We need the bearing sleeve of a small drive chain's joint, 32 million a year at low cost.

- Outside, sprocket teeth push on it directly. Their seats are cut for a 5.08 mm round.
- Its ends sit in two plates, each 1.25 mm thick with a 5.02 mm hole. The plates' inner faces are 4.78 mm apart. It must not turn in them.
- Further plates pass 0.15 mm outside these two, so nothing may stand proud.
- Inside, a 3.58 mm pin swings up to 33 degrees under a pull of up to 2,150 N. It always bears on the side that faces along the chain.
- The pin needs 0.04 to 0.10 mm of play. Fitting the sleeve into its plates closes the bore's ends by about 0.04 mm.
- Dust, wet and occasional oil.

Both the tooth and the pin rub on this sleeve, so it needs a hard skin over a tough core: 16MnCr5, case hardened. Turning 32 million of them would cut every bore into chips. Instead, strip is cut, curled round a mandrel and coined shut.

The strip is 0.7 mm thick, which makes the bore 5.08 - 1.4 = 3.68 mm. The pin has 0.10 mm of play in the middle and 0.06 at the ends once the plates have squeezed them. The inside radius of 1.84 mm is over twice the strip, which it needs to curl cleanly.

The length is 4.78 + 2 x 1.25 = 7.28 mm, flush with the plates. At 2,150 N the pin presses with 2,150 / (3.58 x 7.28) = 82 MPa.

The strip's ends butt square with a 0.02 mm gap that shuts in the plates. This seam faces across the chain, where the pin does not bear. Outer edges rounded to 0.15 mm lead the bush into its holes.

The model, in CadQuery:

```python
"""Bush. The seam faces +y, across the link, where the pin does not bear."""

import cadquery as cq

BUSH_D = 5.08
INNER_WIDTH = 4.78
PLATE_T = 1.25
BUSH_L = INNER_WIDTH + 2 * PLATE_T
BUSH_WALL = 0.7  # the strip's thickness
BORE = BUSH_D - 2 * BUSH_WALL
LEAD_R = 0.15  # the strip's rounded edges lead the bush into the plates
SEAM, SEAM_EDGE = 0.02, 0.08  # the strip's ends butt square, and shut in the plates; their die roll shows as a line

bush = (
    cq.Workplane("XY")
    .cylinder(BUSH_L, BUSH_D / 2)
    .edges("%CIRCLE")
    .fillet(LEAD_R)
    .faces(">Z")
    .workplane(origin=(0, 0, 0))
    .hole(BORE)
)

seam = cq.Workplane("XY", origin=(0, BUSH_D / 2, 0))
gap = seam.rect(SEAM, BUSH_D).extrude(BUSH_L, both=True)
die_roll = seam.polygon(4, 2 * (SEAM_EDGE + SEAM / 2)).extrude(BUSH_L, both=True)

result = bush.cut(gap.union(die_roll))
```
